This part joins a removable landing leg to the belly of a 37 kg drone; 600 are needed a year. Its flat top, z = 0, meets a 4 mm plate with countersunk M4 holes at (-13, ±13) and (4, ±15) mm. The leg is a 25 mm tube whose axis passes through the origin and runs down toward -x, 21° from vertical; it needs 35 mm of engagement. A quick-release collar, 13 mm high with a 29.05 mm bore, must squeeze the joint at its lower end, 42 mm down the axis. The collar is located by a radial 3 mm pin, 35.5 mm down the axis and 62° round from the outboard side toward -y. A hinge cap beside the block must come off straight down past its outer corner; the cap's near edge is a straight line through (-20, -19) and (0, -23.3) mm. A hard landing brings 370 N up the leg and 60 N m of bending. It works outdoors.

The 60 N m decides the material. Pivoting on the block's outer edge, it pulls about 1 kN on each inner screw, so I mill the part from 7075-T6 and tap M4 threads 7.2 mm deep. It is then anodised, because bare 7075 corrodes outdoors.

The block is 38 mm wide, and its lower face is cut square to the leg. From there a 29 mm spigot runs to 42 mm. Its 25.05 mm bore ends 7 mm from the origin, which gives the 35 mm of engagement. If the forces act two-thirds of that apart, each is about 2.6 kN.

The spigot's wall is 2 mm. Two slits, 2.6 mm wide and 17 mm deep, let the collar close it on the tube. Above the collar the spigot steps up to 32 mm, which stiffens the part that needn't flex. The pin's hole is 3.1 mm, so the pin locates the collar without stopping the squeeze.

CAD program (OpenSCAD, mm):

```openscad
// Leg socket.

$fn = 96;
eps = 0.01;

PITCH = 0.7;  // M4
LEAD_IN = 0.5;
KEY_PIN_D = 3;
SPLAY = 20;
RAKE = 6.5;
LEG_D = 25;
LEG_RISE = [sin(SPLAY) * cos(RAKE), -sin(RAKE), cos(SPLAY) * cos(RAKE)];
LEG_LEAN = acos(LEG_RISE[2]);
LEG_BEARING = atan2(LEG_RISE[1], LEG_RISE[0]);
SPIGOT_D = 29;
LEG_DEPTH = 35;
SOCKET_W = [34, 38];
SOCKET_CORNER = 3;
SOCKET_SHOULDER = 15;
SOCKET_END = 42;
SOCKET_SCREWS = [[-13, -13], [-13, 13], [4, -15], [4, 15]];
SOCKET_SEAT = SOCKET_END - LEG_DEPTH;
COLLAR_D = 33;
COLLAR_H = 13;
SPIGOT_SLIT = 17;
MILLED_SLIT = 2.6;
COLLAR_PIN_ANGLE = 135;

outer_x = -SOCKET_W[0] / 2 * cos(LEG_LEAN) - SOCKET_SHOULDER * sin(LEG_LEAN);
inner_x = SOCKET_W[0] / 2 * cos(LEG_LEAN) - SOCKET_SHOULDER * sin(LEG_LEAN);

// Drills down from z = 0.
module drill(diameter, depth, lead = 0) {
    translate([0, 0, -depth])
        cylinder(d = diameter, h = depth + eps);
    if (lead > 0)
        translate([0, 0, -lead])
            cylinder(r1 = diameter / 2, r2 = diameter / 2 + lead + eps, h = lead + eps);
}

// A blind thread, with the tap drill's run-out below it.
module tap(size, depth) {
    drill(size, depth);
    drill(size - PITCH, depth + 2 * PITCH);
}

// looks down the leg
module leg_plane(offset = 0) {
    rotate([180, LEG_LEAN, 0])
        translate([0, 0, offset])
            children();
}

// on the collar's skin; z points out
module socket_pin() {
    rotate([RAKE, SPLAY, -LEG_BEARING])
        translate([0, 0, COLLAR_H / 2 - SOCKET_END])
            rotate([0, 0, -COLLAR_PIN_ANGLE])
                translate([COLLAR_D / 2, 0, 0])
                    rotate([0, 90, 0])
                        children();
}

// Two slits up from the spigot's mouth, so that the collar can squeeze it.
module slit_spigot() {
    rotate([90, 0, 0])
        linear_extrude(2 * SPIGOT_D, center = true)
            hull()
                for (side = [-1, 1])
                    translate([0, side * (SPIGOT_SLIT - MILLED_SLIT / 2)])
                        circle(d = MILLED_SLIT);
}

// A block with a level top, cut square to the leg at the shoulder.
module block() {
    difference() {
        translate([0, 0, -SOCKET_END])
            linear_extrude(SOCKET_END)
                hull() {
                    // the hinge cap comes off past it
                    for (side = [-1, 1])
                        translate([outer_x + SOCKET_CORNER, side * (SOCKET_W[1] / 2 - SOCKET_CORNER)])
                            circle(SOCKET_CORNER);
                    translate([inner_x - 1, -SOCKET_W[1] / 2])
                        square([1, SOCKET_W[1]]);
                }
        leg_plane(SOCKET_SHOULDER)
            translate([-50, -50, 0])
                cube(100);
    }
}

difference() {
    union() {
        block();
        leg_plane(SOCKET_SHOULDER - eps) {
            cylinder(d = SPIGOT_D, h = SOCKET_END - SOCKET_SHOULDER + eps);
            cylinder(r = COLLAR_D / 2 - 0.5, h = SOCKET_END - SOCKET_SHOULDER - COLLAR_H - 0.2 + eps);
        }
    }
    leg_plane(SOCKET_END) {
        drill(LEG_D + 0.05, SOCKET_END - SOCKET_SEAT, LEAD_IN);
        slit_spigot();
    }
    socket_pin()
        drill(KEY_PIN_D + 0.1, COLLAR_D / 2);
    for (point = SOCKET_SCREWS)
        translate(point)
            tap(4, 7.2);
}
```
